- Job: hold a 28 mm loudspeaker of about 5.5 g against its seat in the rear shell of a toy that often falls over.
- Datum: the speaker's centre and its seat; depths run from the seat into the robot.
- Speaker: the back of its rim is 1.1 mm deep, its magnet ends at 5 mm. Solder terminals sit 8.9 mm above the centre, and two wires leave them inward.
- Shell: a collar with a 28.3 mm bore surrounds the speaker to a depth of 1.6 mm. Two posts end 5.4 mm deep, with pilot holes for 2 mm tapping screws, seen from inside the robot at 11.8 mm right and 12 mm up, and at 11.8 mm left and 12 mm down.
- Other screw heads begin 7.3 mm deep.
- The speaker's back must stay open to the air in the body.
- Quantity: 100,000 a year.

Only the speaker's rim can take a clamping load, so the retainer is a ring on a plate. It is moulded in ABS in one shot, with a flat back at the parting face.

The plate is 1.3 mm thick and rests on the two posts, 0.4 mm clear of the magnet. From it a ring 28 mm across rises 4.1 mm and ends 0.2 mm short of the rim's back. The ring enters the shell's collar by 0.3 mm, but only once its pips are crushed: until then its end lies 1.1 + 0.5 = 1.6 mm deep, level with the collar's end. So the screws centre it, with (2.3 - 2) / 2 = 0.15 mm of play to each side in their holes. The back ends 6.7 mm deep, 0.6 mm short of the screw heads beyond.

Four evenly spaced, pointed pips on the ring's end clamp the speaker. They are 0.5 mm high and would reach to 5.4 - 4.1 - 0.5 = 0.8 mm from the seat, but the rim's back lies at 1.1 mm, so it crushes them by 0.3 mm as the screws draw the plate onto its posts. A plain ring 4.3 mm high would only just touch the rim (5.4 - 4.3 = 1.1 mm), and a ring or rim 0.1 mm under size would leave the speaker loose to rattle. The 0.2 mm between ring and rim leaves room for the crushed plastic and for parts over size, which would otherwise bend the lugs.

Two lugs 5.2 mm wide carry the screws in 2.3 mm holes. Three slots, each 2.4 mm high, open the plate to the air; the top one lies over the terminals and passes the wires.

CAD program (CadQuery, mm):

```python
"""Speaker retainer, as it lies in the robot: the speaker's centre is at x = 0, z = 32 and its seat at y = 23. Depth runs toward -y; z points up."""

import math
import cadquery as cq

THIN = 1.3  # walls of small and hidden mouldings
CLEAR_D = 2.3
SPEAKER_Z = 32
SPEAKER_Y = 23
SPEAKER_D = 28  # outside diameter
SPEAKER_RIM_H = 0.6  # gasket thickness
SPEAKER_EDGE = SPEAKER_RIM_H + 0.5
RETAINER_Y = 17.6
RIM_GAP = 0.2  # between the ring's end and the speaker's rim
PIP_H = 0.5  # pips on the ring's end; the speaker's rim crushes them by 0.3
RETAINER_SCREWS = [(-11.8, SPEAKER_Z - 12), (11.8, SPEAKER_Z + 12)]


def strip(a, b, half, more=0):
    """A bar with nearly round ends, from a to b and more beyond each, as thick as the retainer's plate."""
    du, dv = b[0] - a[0], b[1] - a[1]
    return (
        cq.Workplane("XZ", origin=((a[0] + b[0]) / 2, RETAINER_Y, (a[1] + b[1]) / 2))
        .transformed(rotate=(0, 0, math.degrees(math.atan2(dv, du))))
        .rect(math.hypot(du, dv) + 2 * more, 2 * half)
        .extrude(THIN)
        .edges("|Y")
        .fillet(half - 0.2)
    )


r, back, rim = SPEAKER_D / 2 - 0.1, RETAINER_Y - THIN, SPEAKER_Y - SPEAKER_EDGE - RIM_GAP

retainer = (
    cq.Workplane("XY", origin=(0, 0, SPEAKER_Z))
    .polyline([(0, back), (r + 0.1, back), (r, rim), (r - 1.2, rim), (r - 1.3, RETAINER_Y), (0, RETAINER_Y)])
    .close()
    .revolve(360, (0, 0), (0, 1))
    .union(strip(*RETAINER_SCREWS, 2.6, 2.6))
)

# midway between the screws' line and its square, so that they share the load
pip_length = PIP_H + 0.1
pip = cq.Solid.makeCone(0.35, 0.35 - pip_length * math.tan(math.radians(25)), pip_length)
pips = (
    cq.Workplane("ZX", origin=(0, rim - 0.1, SPEAKER_Z))
    .polarArray(r - 0.6, 0, 360, 4)
    .eachpoint(lambda loc: pip.moved(loc), True)
)
retainer = retainer.union(pips)

screw_holes = (
    cq.Workplane("XZ", origin=(0, RETAINER_Y + 1, 0))
    .pushPoints(RETAINER_SCREWS)
    .circle(CLEAR_D / 2)
    .extrude(THIN + 2)
)
retainer = retainer.cut(screw_holes)

for dz, half in ((-5, 7), (0, 9), (8.8, 6.5)):
    slot = (
        cq.Workplane("XZ", origin=(0, RETAINER_Y + 1, SPEAKER_Z + dz))
        .rect(2 * half, 2.4)
        .extrude(THIN + 2)
        .edges("|Y")
        .fillet(1)
    )
    retainer = retainer.cut(slot)

result = retainer
```
